A cross tube carries a drone's camera, and each of its ends is fixed to an upright frame plate. This part fills the joint.
- Tube: 9.45 mm outside, with an M3 thread in its end, on the axis.
- Frame plate: 3 mm thick, rounded to 11.6 mm across around the tube's axis, with a 3.2 mm hole. Its inner face is 5 mm from the tube's end.
- One M3 screw comes through from outside, tightened to 0.8 N m (about 1,300 N).
- The joint carries up to 35 N across the tube.
- Clamps and brackets slide onto the tube from its ends, so nothing thicker than the tube may stay on it for good.
- 300 a year.

Because other pieces must slide over the tube, I make this a loose cap that only the end screw holds. It is turned from 6061-T6 bar, socket first.

A solid floor 5 mm thick fills the gap between tube and plate, with a 3.2 mm hole for the screw. The screw squeezes plate, floor and tube into one stack. At a friction of 0.15, its 1,300 N holds about 200 N across the joint, against the 35 N asked.

Beyond the floor, a socket 6 mm deep and 9.5 mm in bore slips over the tube with 0.05 mm of play and keeps the cap in line. The outside is 11.5 mm, which leaves a 1 mm wall and matches the plate's rounded head. A shallow groove runs round it. The socket's mouth is chamfered by 0.3 mm to find the tube.

The part in CadQuery (millimetres):

```python
"""Tube end. A loose cap, which the end screw clamps between tube and frame plate. z = 0 is its face against the plate; the socket opens toward +z."""

import cadquery as cq

M3_CLEAR = 3.2
END_D, END_L, END_FLOOR, END_BORE = 11.5, 11, 5, 9.5

END_GROOVE = (END_FLOOR + 1, 0.8, 0.3)  # from, width, depth

r, (at, width, depth) = END_D / 2, END_GROOVE

profile = [
    (M3_CLEAR / 2, 0), (r - 0.4, 0), (r, 0.4),
    (r, at), (r - depth, at), (r - depth, at + width), (r, at + width),
    (r, END_L - 0.4), (r - 0.4, END_L),
    (END_BORE / 2 + 0.3, END_L), (END_BORE / 2, END_L - 0.3),
    (END_BORE / 2, END_FLOOR), (M3_CLEAR / 2, END_FLOOR),
]

result = cq.Workplane("XZ").polyline(profile).close().revolve(360, (0, 0, 0), (0, 1, 0))
```
